The fixed part of a model aeroplane's upright tail stands on a foam tail body and carries the rudder and its servo. Take as datum the point where the rudder's hinge line meets the body's top. The body has a slot 8 mm wide and 20 deep, from 25 to 63 mm ahead, a recess 3 mm deep from 136 ahead, and a well for the servo's lead at 78. The hinge line leans back 7.5°; the rudder is 8 mm thick there, hinges on tape along the left face and swings 20° each way. Its horn is on the right, 43 mm up, and a 58 mm link joins it to the 15 mm arm of a servo 22.5 × 12 × 22 mm. Fin and rudder together need at least 1.7 dm² of side area, and take 6 N at 25 m/s, centred 68 mm up. 1,500 a year.

Low weight at the far end of the tail matters most, so the fin is steam-moulded in EPO bead foam, 60 g/l. It rises 159 mm with a swept leading edge and, with the rudder, gives about 2.0 dm².

A tongue, 38 × 8 × 20 mm, sets it upright in the slot. Alone, the tongue would see 6 × 68 / 405 = 1.0 MPa in bending, more than I want in foam. The foot therefore flares to 20 mm thick and is glued down along its length. Its thin front end is let 3 mm into the body, so it cannot lift.

The servo lies in an open pocket in the right face, with its floor 3 mm past the centre plane. The fin is about 14 mm thick there, so the servo stands some 2 mm proud. A groove takes its lead down to the well. One mould core forms this whole face.

The rear edge leans 15° from the tape, which with a matching rudder gives a 30° V for the 20° swing.

The part in CadQuery (millimetres):

```python
"""Fin. x forward, y left from the centre plane, z up; the hinge line meets the body's top at x = 47.9, z = 58."""

import math
import cadquery as cq

GLUE = 0.1  # bond line
EDGE_T = 3  # the least wall of moulded foam
GROOVE_W = 2.4
FIN_Z, FIN_TOP, RUDDER_TOP_X, RUDDER_LEAN, RUDDER_HORN_Z, FIN_LAND, FIN_LEAD_X = 58, 217, 27, 7.5, 101, 8, 126
FIN_ROWS = [(FIN_Z, 17, 208, 20, FIN_LAND),
            (63, 16, 193, 16, FIN_LAND), (73, 14.5, 181, 14, FIN_LAND), (104, 10, 157, 13.5, FIN_LAND), (106, 12, 155.5, 13.5, FIN_LAND),
            (200, 1, 85, 10, FIN_LAND), (212, 0, 71, 9, FIN_LAND), (FIN_TOP, 3, 57, 6, 5.5)]
TONGUE_X, TONGUE_L, TONGUE_H, TOE_X, TOE_H = 92, 38, 20, 184, 3
HINGE_GAP = 0.5
HINGE_ROOT = 0.6
HINGE_BEVEL = 15
LAND = 7
SERVO_L = 22.5
SERVO_T = 12
SERVO_H = 22
SERVO_NOSE = 6
SERVO_TOP = -8
LUG_L = 32
LUG_T = 2
LUG_Z = -13
ARM_R = 15
HORN_H = 14
LINK_L = 17
ROD_IN = 7
LONG_ROD = 38


def rudder_x(z):
    return RUDDER_TOP_X + (FIN_TOP - z) * math.tan(math.radians(RUDDER_LEAN))


LEAN = math.radians(RUDDER_LEAN)
HINGE = cq.Vector(rudder_x(RUDDER_HORN_Z), FIN_LAND / 2, RUDDER_HORN_Z)  # on the hinge line, in the horn's plane
AHEAD = cq.Vector(math.cos(LEAN), 0, math.sin(LEAN))
ALONG = cq.Vector(-math.sin(LEAN), 0, math.cos(LEAN))  # the servo shaft's direction
OUT = cq.Vector(0, -1, 0)  # toward the face that carries horn and servo
SUNK = 7  # from the hinge line to the servo's middle
TAPER = math.radians(5.5)  # of the face under the horn


def at(ahead=0.0, along=0.0, out=0.0):
    return HINGE + AHEAD * ahead + ALONG * along + OUT * out


def servo_shaft():
    """Set by the four-bar: servo arm, pushrod, horn."""
    eye_ahead = -LAND + LAND * math.cos(TAPER) - HORN_H * math.sin(TAPER)
    eye_out = FIN_LAND + LAND * math.sin(TAPER) + HORN_H * math.cos(TAPER)
    drop = SUNK + ARM_R - eye_out
    reach = math.sqrt((LONG_ROD + 2 * (LINK_L - ROD_IN)) ** 2 - drop**2)
    return at(ahead=eye_ahead + reach, out=SUNK)


def tail_section(z, rear, front, thick, land):
    """Symmetric, with parallel lands on each side of the hinge."""
    hinge = rudder_x(z)
    crest = (hinge + front) / 2 + LAND / 2
    wire = (
        cq.Workplane("XY", origin=(0, 0, z))
        .moveTo(rear, EDGE_T / 2)
        .lineTo(hinge - LAND, land / 2)
        .lineTo(hinge + LAND, land / 2)
        .bezier([(crest - 10, thick / 2), (crest, thick / 2)], includeCurrent=True)
        .bezier([((crest + front) / 2, thick / 2), (front, thick * 0.4), (front, 0)], includeCurrent=True)
        .bezier([(front, -thick * 0.4), ((crest + front) / 2, -thick / 2), (crest, -thick / 2)], includeCurrent=True)
        .bezier([(crest - 10, -thick / 2), (hinge + LAND, -land / 2)], includeCurrent=True)
        .lineTo(hinge - LAND, -land / 2)
        .lineTo(rear, -EDGE_T / 2)
        .close()
        .val()
    )
    # joins the curves round the nose into one smooth edge
    return cq.Face.makeFromWires(wire).clean().outerWire()


def flank(depth):
    """Half the width of the hinge's V, so far under the tape."""
    return HINGE_GAP + (depth - HINGE_ROOT) * math.tan(math.radians(HINGE_BEVEL))


def rudder_room():
    """All behind the fixed flank of the hinge's V."""
    start, end = -120, 140
    depth, reach = 22, 80
    points = [(HINGE_GAP, -2), (HINGE_GAP, HINGE_ROOT), (flank(depth), depth), (-reach, depth), (-reach, -2)]
    section = cq.Plane(at(along=start), AHEAD, ALONG * -1)  # across the hinge: x ahead, y out
    return cq.Workplane(section).polyline(points).close().extrude(start - end)


def servo_pocket():
    """Grips case and lugs, and leaves room for the arm's swing."""
    front, rear, bottom = SERVO_NOSE + GLUE, SERVO_NOSE - SERVO_L - GLUE, SERVO_TOP - SERVO_H - GLUE
    ear, low, high, swing, top = (LUG_L - SERVO_L) / 2, LUG_Z - LUG_T / 2 - GLUE, LUG_Z + LUG_T / 2 + GLUE, 13, 7
    points = [(rear, bottom), (front, bottom), (front, low), (front + ear, low), (front + ear, high), (front, high), (front, -5), (swing, -5), (swing, top),
              (-swing, top), (-swing, SERVO_TOP + GLUE), (rear, SERVO_TOP + GLUE), (rear, high), (rear - ear, high), (rear - ear, low), (rear, low)]
    # the servo's shaft is at its rear end
    floor = cq.Plane(servo_shaft() - OUT * (SERVO_T / 2), AHEAD * -1, OUT * -1)
    return cq.Workplane(floor).polyline(points).close().extrude(-20)


def lead_groove():
    """An open channel for the lead, from the bottom of the servo's case to the tail body."""
    leave = servo_shaft() + AHEAD * (SERVO_L - 3 - SERVO_NOSE) + ALONG * (SERVO_TOP - SERVO_H)
    start, end = cq.Vector(leave.x, -3, leave.z), cq.Vector(FIN_LEAD_X, -3, FIN_Z)
    way = end - start
    return cq.Workplane(cq.Plane((start + end) * 0.5, way, OUT)).box(way.Length + 2, GROOVE_W, 20, centered=(True, True, False))


def fin_form():
    return cq.Workplane(obj=cq.Solid.makeLoft([tail_section(*row) for row in FIN_ROWS], True))


def fin_toe():
    """The fairing's thin front end is let into the tail body"""
    ahead = cq.Workplane("YZ", origin=(TOE_X, 0, FIN_Z)).rect(40, 40).extrude(40)
    return (
        cq.Workplane("XY", origin=(0, 0, FIN_Z))
        .add(tail_section(*FIN_ROWS[0]))
        .toPending()
        .extrude(-TOE_H)
        .intersect(ahead)
    )


def make_fin():
    tongue = cq.Workplane("XY", origin=(TONGUE_X, 0, FIN_Z)).rect(TONGUE_L, FIN_LAND).extrude(-TONGUE_H)
    return (
        fin_form()
        .union(tongue)
        .union(fin_toe())
        .cut(rudder_room())
        .cut(servo_pocket())
        .cut(lead_groove())
    )


result = make_fin()
```
